Cover that keeps soldered joints at up to 48 V away from a stepper motor's metal rear bell. Heights are from the stator's end.

- Below: ring-shaped board, octagon 25.2 mm from axis to flat, hole 37.6 mm, from 5.8 to 6.8 mm. 
- On the board: pins up to 7.8 mm, tied leads up to 8.7 mm.
- Outside: the bell's octagonal wall, 26.5 mm to the flat at the stator, leaning in by 3 degrees; floor at 10 mm. The cover must never hold the bell off the stator.
- Inside: bearing boss, 35.8 mm across at the stator, widening by 3 degrees a side.
- One side: a lead guide 15 mm wide, reaching in to 25.3 mm from the axis and up to 10 mm.
- Windings nearby at about 118 °C.
- Quantity: 200,000 a year.

The room left is a ring-shaped trough, so the part is one: an octagonal cup with a hole for the boss, injection-moulded in PA6. The nylon insulates and moulds well at a 0.7 mm wall. Its ageing beside hot windings is still to be tested.

The outer wall is 26.1 mm to the flat and leans by 3 degrees like the bell, which leaves about 0.14 mm between them and gives the mould its draft. Its rim hangs to 5 mm, below the board's underside, so the board's edge is covered too.

The inner wall is shorter by 1.8 mm and stands on the board, where it is glued; this sets the height. The 37.2 mm hole clears the boss by about 0.3 mm.

Total height is 4.5 mm. That puts the inside of the floor at 8.8 mm, just above the tied leads, and the outside at 9.5 mm, 0.5 mm short of the bell's floor. A notch, 16 mm wide at the rim, lets the lead guide in.

The part in OpenSCAD (millimetres):

```openscad
// Insulating cup. Its rim lies on z = 0 and its floor above; the short inner wall stands on the terminal board.

$fn = 96;
eps = 0.01;

POLES = 8;
POLE_ANGLE = 360 / POLES;
DRAFT_IN = 3;
REAR_ROOM_H = 10;
RIM_H = 5.8;
BOARD_T = 1;
CUP_FLAT = 26.1;
CUP_HOLE = 37.2;
CUP_H = 4.5;
CUP_WALL = 0.7;
CUP_R = 2.4;
CUP_EDGE_R = 1;
CUP_PLAY = 0.5;  // to the bell's floor, so that the bell seats on the stator alone
CUP_AT = REAR_ROOM_H - CUP_PLAY - CUP_H;
CUP_FOOT = RIM_H + BOARD_T - CUP_AT;  // from its rim to the end of its inner wall
GUIDE_LIP_W = 15;
CUP_NOTCH_W = GUIDE_LIP_W + 1;
ARC_STEPS = 5;  // facets along a fillet and round each corner of the octagon

function flare(height) = height * tan(DRAFT_IN);

// From a drafted wall's top edge to the end of its fillet
function setback(radius) = radius * tan((90 - DRAFT_IN) / 2);

// Fillet from a wall, whose normal points along start, to the level top
function edge_arc(x, top, radius, start) = [
    for (i = [0 : ARC_STEPS])
        let (a = start + (90 - start) * i / ARC_STEPS)
            [x + radius * cos(a), top - radius + radius * sin(a)]
];

// Drafted octagon with round corners and a round top edge
module octagon(flat, radius, height, edge_r, below = 0) {
    hull()
        for (i = [0 : POLES - 1])
            rotate([0, 0, (i + 0.5) * POLE_ANGLE])
                translate([(flat - radius) / cos(POLE_ANGLE / 2), 0, 0])
                    rotate([0, 0, -(i + 0.5) * POLE_ANGLE])
                        rotate_extrude($fn = ARC_STEPS * POLES)
                            polygon(concat(
                                [[0, -below], [radius + flare(below), -below]],
                                edge_arc(radius - flare(height) - setback(edge_r), height, edge_r, DRAFT_IN),
                                [[0, height]]
                            ));
}

// Flared core from the foot up, widening round the top edge
module core(radius, top, edge_r, below = 0) {
    x = radius + flare(top - CUP_FOOT) + setback(edge_r);
    rotate_extrude()
        polygon(concat(
            [[0, CUP_FOOT - below], [radius - flare(below), CUP_FOOT - below]],
            edge_arc(x, top, edge_r, 180 - DRAFT_IN),
            [[x, top + eps], [0, top + eps]]
        ));
}

module hollow() {
    difference() {
        octagon(CUP_FLAT - CUP_WALL, CUP_R - CUP_WALL, CUP_H - CUP_WALL, CUP_EDGE_R - CUP_WALL, below = eps);
        core(CUP_HOLE / 2 + CUP_WALL, CUP_H - CUP_WALL, CUP_EDGE_R - CUP_WALL);
    }
}

module cup_notch() {
    low = [3, CUP_NOTCH_W] + 2 * flare(eps) * [1, 1];
    high = [3, CUP_NOTCH_W] - 2 * flare(CUP_H + eps) * [1, 1];
    translate([-CUP_FLAT, 0, -eps])
        linear_extrude(height = CUP_H + 2 * eps, scale = [high[0] / low[0], high[1] / low[1]])
            square(low, center = true);
}

difference() {
    octagon(CUP_FLAT, CUP_R, CUP_H, CUP_EDGE_R);  // follows the bell's wall
    core(CUP_HOLE / 2, CUP_H, CUP_EDGE_R, below = eps);
    hollow();
    cup_notch();
}
```
